Design the base of a power module that loses up to 900 W. Three ceramic substrates, 24 x 56 mm at 24.5 mm pitch, are soldered across its top, and its underside lies on a heat sink through a thin thermal film. The bay measures 108 x 62 mm.

Four M6 screws on 93 x 48 mm, centred on the plate, each press with 5000 N through a steel bush. The bush has a 9.6 mm body that stands on the plate's top, and a 7.5 mm spigot that goes down through it. The spigot is flared at 45° from below, to 8.8 mm across at 2.6 mm under the top face, and must not touch the sink. Soldering will draw the plate hollow underneath. The module's mass is tight. We need 100,000 a year.

Heat has to spread sideways before it reaches the sink, and the plate must take solder, so I use copper, blanked from half-hard strip and nickel plated. At 106.4 x 61.4 mm it fits the bay. A thickness of 3 mm holds the flared spigot with 0.4 mm to spare and weighs about 169 g; 5 mm would add some 113 g.

The holes are 7.6 mm, a free fit on the spigot. That leaves a ring from 7.6 to 9.6 mm under each bush, 27 mm², so the screw load gives 185 MPa. A larger hole would soon overload the copper. Below, a 90° countersink of 9.6 mm takes the flare.

The plate is rolled 0.25 mm convex along its length before plating, more than soldering takes back, so the corner screws press its middle onto the sink. It is drawn flat, as it lies when screwed down. Corners have a 6 mm radius.

The model, in CadQuery:

```python
"""Baseplate."""

import cadquery as cq

PLATE_L, PLATE_W, PLATE_T, PLATE_R = 106.4, 61.4, 3, 6
HOLE_X = 93
HOLE_Y = 48
BUSH_SEAT, SINK_D = 7.6, 9.6  # hole in the plate, and its countersink in the cooling face

# drawn as mounted, with its bow pulled flat by the screws
plate = (
    cq.Workplane("XY")
    .box(PLATE_L, PLATE_W, PLATE_T, centered=(True, True, False))
    .edges("|Z")
    .fillet(PLATE_R)
    .faces("<Z")
    .workplane(origin=(0, 0, 0))
    .rarray(HOLE_X, HOLE_Y, 2, 2)
    .cskHole(BUSH_SEAT, SINK_D, 90)
)

result = plate
```
